- Moving contact of one pole in a 600 V switch; carries 60 A continuously.
- It sits in a moulded crossbar and turns 50° with it. Datum: the crossbar's axis, blade closed.
- Crossbar: collar 22 mm across, with a slot for a 12 x 3 mm section right through the axis. The blade must be locked against sliding out.
- Line jaw: grips along a line from 33 to 45 mm on one side of the axis. Its top edge stands 7.2 mm above the axis, on the side to which the blade opens.
- Hinge jaw: grips from 13 to 25 mm on the other side, and must never lose the blade.
- Open gap to the line jaw: 12 mm at least.
- Both jaws are sprung and greased.
- 6,000 a year.

One flat piece can serve both jaws. It is blanked from 3 mm hard-rolled copper and silver plated; at 6,000 a year a die is worth having, and there is nothing to bend.

The arm is 12 mm wide and reaches 47 mm, 2 past the line jaw's grip. Its section carries 60 / 36 = 1.7 A/mm², or 2.2 beside the pin hole.

Opened by 50°, its lower edge clears the jaw's nearest corner by 33 sin 50° - 7.2 cos 50° - 6 = 14.6 mm.

The heel is a sector from 11.1 to 26 mm radius, spanning 105°. It covers the hinge jaw's grip line with 35° to spare when closed and 20° when open, so that contact never breaks.

The heel's inner edge also stops against the collar. On the other side a 3 mm hole, 12.6 mm from the axis, takes a cross pin just outside the collar. The two lock the blade in place.

CAD program (FreeCAD, mm):

```python
"""Contact blade."""

import FreeCAD as App
import Part
from FreeCAD import Vector

BLADE_OPEN = 50
BLADE_T = 3
BLADE_W = 12
Z = Vector(0, 0, 1)


def disc(d, x=0, y=0, angle=360):
    return Part.makeCylinder(d / 2, BLADE_T, Vector(x, y, -BLADE_T / 2), Z, angle)


def sector(r0, r1, a0, a1):
    ring = disc(2 * r1, angle=a1 - a0).cut(disc(2 * r0))
    return ring.rotated(Vector(0, 0, 0), Z, a0)


bar = Part.makeBox(67, BLADE_W, BLADE_T, Vector(-47, -BLADE_W / 2, -BLADE_T / 2))
tail_corners = [
    e for e in bar.Edges
    if abs(e.CenterOfMass.x + 47) < 1e-6 and abs(e.CenterOfMass.z) < 1e-6
]
bar = bar.makeFillet(3, tail_corners)

heel = sector(11.1, 26, -35, BLADE_OPEN + 20)  # the heel never leaves the hinge jaw
blade = bar.fuse(heel).cut(disc(3, -12.6, 0)).removeSplitter()

result = blade
Part.show(result)
```
